The castor of a pool cleaner swivels on one upright pin, and 30,000 such pins are needed a year. Heights are from the pool's floor. The castor's acetal fork grips the pin from 19 to 26.7 mm, in a hub 7 mm in diameter; above it, a blind ASA socket runs from 27.5 to 57 mm and must not be pierced. The two bores will be made to suit the pin. The rollers touch the floor 26.8 mm to one side of its axis and push up with 1.3 N under water, or 30 N if the cleaner is set down full. The swivel must turn freely at the lighter load, in chlorinated water, without grease.

The offset load governs: 30 N × 26.8 mm bends the pin with 804 N mm just above the fork. At 3 mm diameter that is 804 / 2.65 = 303 MPa; 2.5 mm would see over 520. A thicker pin would leave less wall in the 7 mm hub. So I take 3 mm in 316, and ask for hard-drawn wire, since soft 316 would yield. Cutting and pointing in the header hardly forms it, so hard wire is no obstacle.

The pin is 38 mm long, from the bottom of the fork's hole to the end of the socket. The upward load then stands on its tip, not on a shoulder. The tip is coned to a flat 1 mm across, which keeps the tip's own friction close to the axis. At 30 N this flat presses with 38 MPa, near ASA's limit, and may bed in slightly. Most of the friction is on the pin's sides: under water the offset load presses them on the socket with 1.3 × 26.8 / 29.5 = 1.2 N near each end. With a friction coefficient of 0.3 that takes 2 × 1.2 × 0.3 × 1.5 = 1.1 N mm to turn, and the tip 0.1 more. A drag of about 0.05 N on the rollers, square to their 26.8 mm offset, overcomes both.

The lower end is chamfered 0.3 mm and knurled where the fork grips it.

The part in build123d (millimetres):

```python
"""Kingpin. z = 0 is its lower end, 19 mm above the pool's floor; the tip points up."""

from functools import cache
from build123d import *

ASIDE = Mode.PRIVATE
KINGPIN_D = 3
KINGPIN_L = 38
HERE = (Location(),)


def place(solid, at, mode):
    with Locations(*at):
        add(solid, mode=mode)


def figure(points, plane=Plane.XY):
    """A face through points. A list among them is a spline through its own points."""
    edges, last = [], points[-1][-1] if isinstance(points[-1], list) else points[-1]
    for item in points:
        run = item if isinstance(item, list) else [item]
        edges += [Edge.make_line(last, run[0])] + ([Edge.make_spline([Vector(p) for p in run])] if len(run) > 1 else [])
        last = run[-1]
    return plane.from_local_coords(Face(Wire(edges)))


def turned(profile, at=HERE, mode=Mode.ADD):
    """A profile of (radius, z), revolved."""
    place(revolve(figure(profile, Plane.XZ), Axis.Z, mode=ASIDE), at, mode)


KINGPIN_PROFILE = [(0, 0), (KINGPIN_D / 2 - 0.3, 0), (KINGPIN_D / 2, 0.3), (KINGPIN_D / 2, KINGPIN_L - 0.6), (0.5, KINGPIN_L), (0, KINGPIN_L)]


@cache
def make_kingpin():
    with BuildPart() as pin:
        turned(KINGPIN_PROFILE)  # knurled where it sits in the fork
    return pin.part


result = make_kingpin()
```
